- An anchor for the cable tie that holds a battery's outgoing cables, so that a tug doesn't reach their plugs.
- It sits on the 45° connector panel, a 1.5 mm steel sheet. Datum: X to the rear from the cabinet's mid-depth, Y up the slope from its lower edge.
- Place: X 81, Y 85, midway between the lines of the two power sockets, which sit at X 3, Y 62 and 108.
- The cables run to the rear, along X, so the tie has to pass beneath the anchor along Y.
- Ties are up to 4.8 mm wide and are threaded by hand with the cables in place.
- Load: allow a tug of 100 N in any direction.
- Garage air, under a loose cover. The panel behind it is sealed to IP65 and must stay so.
- Yearly need: 10,000.

The tie needs a loop, but a slot lanced in the panel would let water in. So the loop is a separate hat of 1.5 mm DC01 that stands on two feet, and the panel stays whole. At 10,000 a year a small progressive die makes it in one pass.

The tunnel is 8.5 mm wide and 6 mm high. Between its corner radii 5.5 mm of the crown is flat, so a 4.8 mm tie lies flat, and the height lets it be pushed through by hand. The feet bring the length to 22 mm and give the welds their place.

The worst tug is along the cables. If each leg is taken as a free cantilever, 50 N x 6.75 mm on a section 8 x 1.5 mm (3 mm³) gives 112 MPa, below the 140 MPa that DC01 bears. Tumbling rounds the edges, which would otherwise cut the tie.

The model, in FreeCAD:

```python
"""Tie bridge. Takes the tie that relieves the outgoing cables. The loop stands on two welded feet.
Drawn about its own middle, with its feet on z = 0 and its length along Y.
On the panel it is turned by 90 degrees: its length lies along the panel's X, and the tie passes along the panel's Y."""

import FreeCAD as App
import Part
from FreeCAD import Vector

SHEET = 1.5
TIE_BRIDGE_L = 22
TIE_BRIDGE_SPAN = 10
TIE_BRIDGE_W = 8
TIE_BRIDGE_H = 6
TIE_BRIDGE_T = SHEET

top = TIE_BRIDGE_H + TIE_BRIDGE_T
end, leg = TIE_BRIDGE_L / 2, TIE_BRIDGE_SPAN / 2
inner, outer = leg - TIE_BRIDGE_T / 2, leg + TIE_BRIDGE_T / 2

outline = [
    (-end, 0), (-inner, 0), (-inner, TIE_BRIDGE_H), (inner, TIE_BRIDGE_H), (inner, 0), (end, 0),
    (end, TIE_BRIDGE_T), (outer, TIE_BRIDGE_T), (outer, top),
    (-outer, top), (-outer, TIE_BRIDGE_T), (-end, TIE_BRIDGE_T),
]
points = [Vector(-TIE_BRIDGE_W / 2, y, z) for y, z in outline]
profile = Part.Face(Part.makePolygon(points + points[:1]))
bridge = profile.extrude(Vector(TIE_BRIDGE_W, 0, 0))


def bend_edges(shape, heights):
    """The edges across the strip at the given heights, without those at its ends."""
    return [
        e for e in shape.Edges
        if abs(e.CenterOfMass.x) < 1e-4
        and abs(e.CenterOfMass.y) < end - 1e-4
        and any(abs(e.CenterOfMass.z - z) < 1e-4 for z in heights)
    ]


# the inside radius of the bends is one thickness
bridge = bridge.makeFillet(2 * TIE_BRIDGE_T, bend_edges(bridge, (0, top)))
bridge = bridge.makeFillet(TIE_BRIDGE_T, bend_edges(bridge, (TIE_BRIDGE_T, TIE_BRIDGE_H)))

result = bridge
Part.show(result)
```
